Two of these carry the tubular handle of a grill's hood, one at each end.

Datum: the bracket's mounting face.

- It stands on a phenolic spacer, 41 mm across and 5 mm thick, on the hood's front. An M6 x 25 screw comes through from inside the hood; 16.5 mm of it stands beyond the spacer.
- The handle is a 28 mm stainless tube with a 1 mm wall, parallel to the hood. It may neither turn nor pull out.
- A gloved hand needs at least 50 mm between tube and hood.
- Worst load: 200 N at the tube, in any direction, when the hand pulls next to this bracket.
- No fastener may show from the front. The finish is bright, to match the tube; it stands outdoors.
- One design for both ends; 4,000 a year.

A hollow arm with a socket, a screw boss and a smooth outside is a natural casting, and 4,000 a year carries a die. Zinc takes fine walls and chrome well. The shape is the same above and below its middle, so one casting, turned over, fits both ends.

The tube's axis lies 75 mm from the mounting face. With the 5 mm spacer, 66 mm stays free behind the tube. The tube enters the socket by 31 mm, to 1 mm short of a rib. The inside of the splayed wall stops it before that, after only 0.15 mm, so the tube must not be cut over length. An M4 set screw from the hood's side locks it out of sight.

The arm is hollow with walls of about 2.5 mm. Ribs tie in a central boss, tapped M6 for 20 mm, so the screw's 16.5 mm finds full thread. At 200 N the screw sees about 200 × 80 / 20.5 = 780 N. One screw is enough, because the tube ties both brackets together and stops them turning. Tapered walls let the die open, with slides for the hollow and the socket.

The part in CadQuery (millimetres):

```python
"""Handle bracket."""

import cadquery as cq
from math import radians, tan

HANDLE_D = 28
HANDLE_OUT = 75
HANDLE_SEAT = 18
BOSS_X, BOSS_D, BOSS_CORE, BOSS_TAP, BOSS_DRILL = -5, 12.6, 41, 20, 25
GRUB_X, GRUB_L = 40, 8  # a set screw from behind locks the tube in each bracket

BRACKET_END, BRACKET_SPLAY, BRACKET_WALL = 49, 27, 2.5
GRUB_Y = HANDLE_D / 2 + GRUB_L - HANDLE_OUT


def bracket_face(y):
    """x of the bracket's splayed outer face."""
    return -30 - y * tan(radians(BRACKET_SPLAY))


def bracket_casting():
    """Its foot lies on y = 0; the tube leaves toward +x."""
    r, out = HANDLE_D / 2 + 3, -HANDLE_OUT
    profile = (
        cq.Sketch()
        .polygon([(0, 21), (out - r, r - 0.9), (out - r, 0.9 - r), (0, -21), (0, 21)])
        .vertices("<X")
        .fillet(r - 0.1)
    )
    arm = (
        cq.Workplane("XY")
        .polyline([(bracket_face(5), 5), (bracket_face(-100), -100), (30, -100), (30, 5)])
        .close()
        .extrude(22, taper=1.5)
        .mirror("XY", union=True)
        .intersect(cq.Workplane("YZ", origin=(-40, 0, 0)).placeSketch(profile).extrude(80))
    )
    arm = (
        arm.faces()
        .filter(lambda face: face.normalAt().x < -0.8)
        .edges()
        .filter(lambda edge: edge.Center().y < -1 and abs(edge.Center().z) > 0.01)
        .fillet(2)
    )
    sleeve = cq.Workplane("YZ", origin=(25, out, 0)).circle(r + 0.3).extrude(BRACKET_END - 25)
    grub_boss = cq.Workplane("XZ", origin=(GRUB_X, GRUB_Y, 0)).circle(5).extrude(GRUB_Y - out)
    return arm.union(sleeve).union(grub_boss).cut(bracket_pocket()).cut(bracket_socket())


def bracket_pocket():
    """The hollow of the arm, round a ribbed boss that is cored for its M6 tapping drill."""
    wall = BRACKET_WALL
    deep = HANDLE_D / 2 + wall - HANDLE_OUT
    sections = []
    for y, half, right in ((0, 21 - wall, 30 - wall), (deep, 17.8 - wall, 28 - wall)):
        left = bracket_face(y) + wall + 0.8
        section = cq.Sketch().rect(right - left, 2 * half).vertices().fillet(2)
        sections.append(section.moved(cq.Location(cq.Vector((left + right) / 2, 0, -y))))
    hollow = cq.Workplane("XZ").placeSketch(*sections).loft()

    boss = cq.Workplane("XZ", origin=(BOSS_X, 0, 0)).circle(BOSS_D / 2).extrude(-deep, taper=-1)
    root = 0.9 - deep * tan(radians(1))
    rib = (
        cq.Workplane("XY", origin=(BOSS_X, 0, 0))
        .polyline([(-0.9, 0), (-root, deep), (root, deep), (0.9, 0)])
        .close()
        .extrude(22, both=True)
    )
    core = cq.Workplane("XZ", origin=(BOSS_X, 0, 0)).circle(2.2).extrude(BOSS_CORE, taper=0.8)
    return hollow.cut(boss).cut(rib).union(core)


def bracket_socket():
    """The tube slips in until its front edge meets the splayed wall, just short of a rib."""
    bore = (
        cq.Workplane("ZY", origin=(BRACKET_END, -HANDLE_OUT, 0))
        .circle((HANDLE_D + 1) / 2)
        .extrude(BRACKET_END, taper=0.75)
    )
    tip = HANDLE_SEAT - 1
    root = 0.8 + tip * tan(radians(1))
    rib = (
        cq.Workplane("XY", origin=(0, -HANDLE_OUT, 0))
        .polyline([(0, -root), (tip, -0.8), (tip, 0.8), (0, root)])
        .close()
        .extrude(HANDLE_D / 2 + 1, both=True)
    )
    splay = (
        cq.Workplane("XY")
        .polyline([
            (-40, -50),
            (-40, -100),
            (bracket_face(-100) + BRACKET_WALL, -100),
            (bracket_face(-50) + BRACKET_WALL, -50),
        ])
        .close()
        .extrude(20, both=True)
    )
    return bore.cut(rib).cut(splay)


result = (
    bracket_casting()
    .copyWorkplane(cq.Workplane("ZX", origin=(BOSS_X, 0, 0)))
    .hole(6, BOSS_TAP)
    .copyWorkplane(cq.Workplane("ZX", origin=(BOSS_X, 0, 0)))
    .hole(5, BOSS_DRILL)
    .copyWorkplane(cq.Workplane("ZX", origin=(GRUB_X, GRUB_Y, 0)))
    .hole(4, GRUB_Y + HANDLE_OUT)
)
```
